A floor robot has one infrared receiver for its remote, and it looks straight up. The remote's light comes in nearly level, from any side. This part has to catch that light and send it down.

Heights are from the shoulder on which the part sits, in the robot's bumper. The seat above the shoulder is 17.7 mm across and 2 mm deep; below it a 14.5 mm hole goes on down. The receiver's body is 7 x 6 mm, with its top 2 mm below the shoulder. On that top stands its lens, a half-round 4 mm long, 4 mm wide and 2 mm high. The receiver is to be located by this part.

An opaque disc will close the top and needs something to centre it. Keep the part below 7 mm, so that the disc still clears furniture. Knocks from chair rungs are likely. Yearly need: 50,000.

Level light must turn through 90 degrees, whatever its bearing. A hollow 45 degree cone in the top does that for all sides at once. In polycarbonate, with an index near 1.58, light reflects fully beyond about 39 degrees, so the cone needs no mirror coating as long as air fills it. Polycarbonate also takes knocks, and a grade that passes infrared hides the receiver.

The body is 17.5 mm across at the shoulder and 5.7 mm high, with 1 degree of draft. That leaves 3.7 mm of wall showing above the seat. The cone is 9.6 mm wide at its mouth, which can also centre the disc, and 4.5 mm deep.

Below the shoulder a 7 x 12.4 mm block reaches down to the receiver. Its 4.3 mm square pocket, 2.1 mm deep, takes the lens with 0.15 mm of play a side. The block is longer than the pocket so that the moulding gate can sit beside it, out of the light's path.

CAD program (OpenSCAD, mm):

```openscad
// Turret. z = 0 is the floor under the robot; the shoulder that heights are given from is at z = 77.8.

$fn = 96;
eps = 0.01;

DRAFT = 1;  // degrees
HEIGHT = 85;  // over the disc that closes the turret
TURRET_D = 17.5;
TURRET_Z = HEIGHT;
COLLAR_Z = 79.8;
TURRET_CAP_T = 1.5;
TURRET_FOOT_Z = COLLAR_Z - 2;
CONE_R = 4.8;  // a hollow cone in the turret's top throws light from all round down onto the receiver
RECEIVER_Z = TURRET_FOOT_Z - 2;

module rectangle(size, radius) {
    offset(r = radius)
        square([size[0] - 2 * radius, size[1] - 2 * radius], center = true);
}

top = TURRET_Z - TURRET_CAP_T;
high = top - TURRET_FOOT_Z;
tip = TURRET_D - 0.2;

difference() {
    union() {
        translate([0, 0, TURRET_FOOT_Z])
            cylinder(h = high, r1 = tip / 2 + high * tan(DRAFT), r2 = tip / 2);
        // the receiver's seat
        translate([0, 0, RECEIVER_Z])
            linear_extrude(TURRET_FOOT_Z - RECEIVER_Z + eps)
                rectangle([7, 12.4], 1);
    }
    translate([0, 0, RECEIVER_Z - eps])
        linear_extrude(TURRET_FOOT_Z + 0.1 - RECEIVER_Z + eps)
            square(4.3, center = true);
    translate([0, 0, top - CONE_R + 0.3])
        cylinder(h = CONE_R - 0.3 + eps, r1 = 0.3, r2 = CONE_R + eps);
}
```
